The front bearing of a servo motor sits in a pocket of the flange and must be held there from behind, so that the shaft can't move lengthwise.

- Bearing: 42 mm outside. Its outer ring stands 0.25 mm proud of the flange's boss, 0.13 mm at worst. The inner ring turns, 27 mm across.
- Behind the bearing the shaft has a collar of 24 mm, which also turns.
- Flange: four M3 threads, evenly spaced on a 54 mm circle.
- Load: 147 N rearward from the shaft.
- Room: 5 mm behind the bearing, fastener heads included, and 66 mm across; beyond that lies the winding.
- The part waits loose on the shaft until the flange is fitted.
- About 95 °C, inside the closed motor. 20,000 a year.

The job is to press on a narrow ring and touch nothing that turns, so a flat washer with four holes does it. I stamp it from galvanised steel 1.52 mm thick: pierced, then blanked, with no bends to hold in tolerance.

The bore is 38 mm. It laps the 42 mm outer ring by 2 mm a side, of which the ring's chamfer takes about 0.5, and stays 5.5 mm clear of the inner ring. The outside is 62 mm, which leaves 2.3 mm of metal beyond the 3.4 mm screw holes and 2 mm to the winding's limit.

The ring stands proud of the boss, so the plate meets the ring first and the screws draw it down like a stiff spring. It therefore clamps with any ring in tolerance. The 147 N thrust is under 40 N a screw. With 2.4 mm pan heads the whole takes 3.9 mm of the 5 mm available.

The model, in CadQuery:

```python
"""Bearing retainer."""

import cadquery as cq

CLEAR = {2: 2.4, 2.2: 2.5, 3: 3.4, 4: 4.5}  # clearance holes
RETAINER_PCD = 54
RETAINER_ANGLES = (0, 90, 180, 270)
RETAINER_D = 62
RETAINER_BORE = 38
RETAINER_T = 1.52

result = (
    cq.Workplane("XY")
    .circle(RETAINER_D / 2)
    .circle(RETAINER_BORE / 2)
    .polarArray(RETAINER_PCD / 2, RETAINER_ANGLES[0], 360, len(RETAINER_ANGLES))
    .circle(CLEAR[3] / 2)
    .extrude(RETAINER_T)
)
```
